- A motor's pulley hub passes through a slot in a guard wall, because the motor is shifted to tension the belt. This part closes the slot wherever the motor stands.
- Datum: the hub's axis in the motor's nominal position, which is 5 mm from mid-travel toward belt tight. y is the way the motor moves.
- Motor travel: from y -40 (belt on) to y 30 (belt tight).
- Wall slot: 100 mm high, from y -90 to 80, with round ends.
- Hub: 84 mm across, turning at 1,470 rpm. It must never touch.
- Fixing points in the wall: two M6 threads at y 0, 77 mm above and below the axis. The screws are only slackened for tensioning.
- A collar of 133 mm outside diameter is welded on round the hub. It reaches over the motor's nose, which stands still, with 0.8 mm free all round, and so moves the part along with the motor.
- Quantity: 120 a year.

The cover has to travel 70 mm with the motor and still close a 170 mm slot at both ends of that travel. At 260 mm long it laps the slot's end by 10 mm in either extreme position. It is 180 mm high, which brings the screws outside the 100 mm slot.

It is 3 mm S235 sheet, cut flat: stiff enough to lie against the wall with two screws, and thick enough to weld a collar to.

The hub's hole is 92 mm, so 4 mm stay free all round, and still 3.2 mm on one side when the collar lies against the motor's nose.

The screws stay where they are and the cover moves, so each has a slot 6.6 mm wide and 76.6 mm long. The slots are not centred. They reach 43.3 mm to one side and 33.3 mm to the other, to match 40 mm of travel inward and 30 mm outward. At 77 mm from the axis the M6 heads pass the collar with about 5 mm to spare.

CAD program (build123d, mm):

```python
"""Slot cover. Closes the wall's slot wherever the motor stands."""

import math
from build123d import *

X, Y, Z = Vector(1, 0, 0), Vector(0, 1, 0), Vector(0, 0, 1)
CUT = Mode.SUBTRACT
CLEAR = {4: 4.5, 5: 5.5, 6: 6.6, 8: 9, 10: 11, 12: 13.5, 16: 17.5, 20: 22}


def both(half, centre=0):
    return (centre - half, centre + half)


def grid(us, vs):
    return [(u, v) for u in us for v in vs]


PULLEY_HUB = 84
MOTOR_TRAVEL = (-40, 30)
HUB_HOLE = PULLEY_HUB + 8
SLOT_COVER = (260, 180)
SLOT_COVER_T = 3
SLOT_COVER_SCREWS = grid((0,), both(77))


def outline(points):
    """A face through (u, v) or (u, v, corner radius)."""
    corners = []
    for k, point in enumerate(points):
        here, before, after = (Vector(*p[:2]) for p in (point, points[k - 1], points[(k + 1) % len(points)]))
        if len(point) < 3 or not point[2]:
            corners.append((here, None, here))
            continue
        a, b = (before - here).normalized(), (after - here).normalized()
        half = math.acos(a.dot(b)) / 2
        reach = point[2] / math.tan(half)
        corners.append((here + a * reach, here + (a + b).normalized() * (point[2] / math.sin(half) - point[2]), here + b * reach))
    edges = []
    for (start, crown, end), following in zip(corners, corners[1:] + corners[:1]):
        if crown is not None:
            edges.append(Edge.make_three_point_arc(start, crown, end))
        if (following[0] - end).length > 1e-6:
            edges.append(Edge.make_line(end, following[0]))
    return Face(Wire(edges))


def rect(us, vs, r=0):
    return outline([(us[0], vs[0], r), (us[1], vs[0], r), (us[1], vs[1], r), (us[0], vs[1], r)])


def disc(d, at=(0, 0)):
    return Face(Wire.make_circle(d / 2, Plane(origin=(*at, 0))))


def prism(axis, sketches, span, mode=Mode.ADD):
    """Extrudes along an axis. Sketches lie in (y, z) for "X", (x, z) for "Y" and (x, y) for "Z"; a Plane serves as an axis too."""
    plane, way = (axis, axis.z_dir) if isinstance(axis, Plane) else {"X": (Plane.YZ, X), "Y": (Plane.XZ, Y), "Z": (Plane.XY, Z)}[axis]
    place = Location(way * span[0]) * plane.location
    sketches = sketches if isinstance(sketches, list) else [sketches]
    extrude([sketch.moved(place) for sketch in sketches], amount=span[1] - span[0], dir=way, mode=mode)


def boss(axis, d, span, spots=((0, 0),), mode=Mode.ADD):
    prism(axis, [disc(d, spot) for spot in spots], span, mode)


def drill(axis, d, span, spots=((0, 0),)):
    boss(axis, d, span, spots, CUT)


span, r = (0, SLOT_COVER_T), CLEAR[6] / 2
with BuildPart() as part:
    prism("X", rect(*(both(size / 2) for size in SLOT_COVER), 10), span)
    drill("X", HUB_HOLE, span)
    prism("X", [rect((-MOTOR_TRAVEL[1] - r, r - MOTOR_TRAVEL[0]), both(r, z), r) for _, z in SLOT_COVER_SCREWS], span, CUT)

result = part.part
```
